Rain gets into a drone's arm where the motor's leads come out of its tip. Please close that opening. It is a plastic end plug with a round bore of 20.5 mm, 18 mm deep. Three leads, each 3.4 mm thick, pass through side by side at 3.8 mm pitch, in a level row 3 mm below the bore's centre. They already carry a 19 mm wide connector, so nothing with a closed hole can be threaded over them. A splash stop is enough; no sealing rating is asked for. It must come out by hand when a motor is changed. 300 a year.

A splash stop that comes out by hand can simply be squeezed in, so I choose closed-cell foam, which doesn't soak up water. It is cut from 8 mm sheet by laser and needs no tool.

The disc is 22 mm across, 1.5 mm more than the bore, and that squeeze holds it. Its 8 mm thickness lies well within the 18 mm depth.

The three leads share one slot, 11 by 3.4 mm, set 3 mm below the centre where they run. It is exactly as high as a lead is thick, so the squeezed foam closes on them. A 1 mm slit runs from the slot down to the edge. The disc opens there and slips over the leads behind their connector.

CAD program (FreeCAD, mm):

```python
"""Lead bung. Closed-cell foam at its free size; slit, so that it slips over the three leads. Drawn lying flat: z runs along the bore, and -x is down."""

import FreeCAD as App
import Part
from FreeCAD import Vector

BUNG_T, BUNG_D, BUNG_SLIT, PHASE_DROP = 8, 22, 1, 3  # foam round the leads, which run below the axis, keeps rain out of the arm
PHASE_PITCH = 3.8
MOTOR_LEAD = 3.4

bung = Part.makeCylinder(BUNG_D / 2, BUNG_T)

r = MOTOR_LEAD / 2
x0, x1 = -PHASE_DROP - r, -PHASE_DROP + r
slot = Part.Wire([
    Part.LineSegment(Vector(x1, -PHASE_PITCH, 0), Vector(x1, PHASE_PITCH, 0)).toShape(),
    Part.Arc(Vector(x1, PHASE_PITCH, 0), Vector(-PHASE_DROP, PHASE_PITCH + r, 0), Vector(x0, PHASE_PITCH, 0)).toShape(),
    Part.LineSegment(Vector(x0, PHASE_PITCH, 0), Vector(x0, -PHASE_PITCH, 0)).toShape(),
    Part.Arc(Vector(x0, -PHASE_PITCH, 0), Vector(-PHASE_DROP, -PHASE_PITCH - r, 0), Vector(x1, -PHASE_PITCH, 0)).toShape(),
])
bung = bung.cut(Part.Face(slot).extrude(Vector(0, 0, BUNG_T)))

slit = Part.makeBox(BUNG_D, BUNG_SLIT, BUNG_T, Vector(-PHASE_DROP - BUNG_D, -BUNG_SLIT / 2, 0))
bung = bung.cut(slit).removeSplitter()

result = bung
Part.show(result)
```
